At the end of its travel a robot's forearm must run against something solid on the link arm. The place for it is a flat pad on an aluminium casting, 103 × 77 mm, whose reference point lies 228 mm from the elbow axis. Two round lugs on the forearm, 46 mm across, swing past at that radius and strike from either side; their ends pass 14 mm above the pad. The drive's peak of 9,000 N m makes that 39 kN. Each struck side carries a bought rubber buffer, 34 mm across and 28 high, with an M8 stud. The forearm's tail sweeps over the place 55 mm above the pad. 300 a year are needed.

A force of 39 kN along the pad would have to be held by friction if only screws were used, so one 20 mm pin in the middle takes it: 126 MPa in shear. Four M12 screws, 44 mm apart both ways, only hold the block down. With the buffers 29 mm above the pad, the tipping moment is 1.1 kN m, less than 10 kN on each far screw.

The block is 70 × 70 × 48 mm, 7 mm under the sweeping tail. At 29 mm the buffer's full face has steel behind it, and the lugs meet it. The screw heads sit in 13 mm counterbores, so nothing stands proud.

S355 bar is strong enough and needs no heat treatment. The block is milled from square bar and drilled in a jig, as the pin hole and the screw holes must match the casting's.

The part in CadQuery (millimetres):

```python
"""Elbow stop."""

import cadquery as cq

PITCH = 1.25
width, length, foot, height, buffer_z, stud, screw = 70, 70, 35, 48, 29, 8, 12
screws = [(x, y) for x in (-22, 22) for y in (-22, 22)]
STOP_PIN, STOP_PIN_DEPTH = 20, 25

piece = cq.Workplane("XY").box(width, length, height, centered=(True, True, False))

# screws and counterbores
piece = (
    piece.faces(">Z").workplane(origin=(0, 0, 0))
    .pushPoints(screws)
    .cboreHole(screw + 1.5, 20, height - foot)
)

# pin
piece = (
    piece.faces("<Z").workplane(origin=(0, 0, 0))
    .hole(STOP_PIN + 0.02, STOP_PIN_DEPTH + 1)
)

# buffer taps, each with its tapping drill running two pitches deeper
for side in ("<Y", ">Y"):
    piece = (
        piece.faces(side).workplane(origin=(0, 0, buffer_z))
        .cboreHole(stud - PITCH, stud, stud + 5, stud + 5 + 2 * PITCH)
    )

result = piece
```
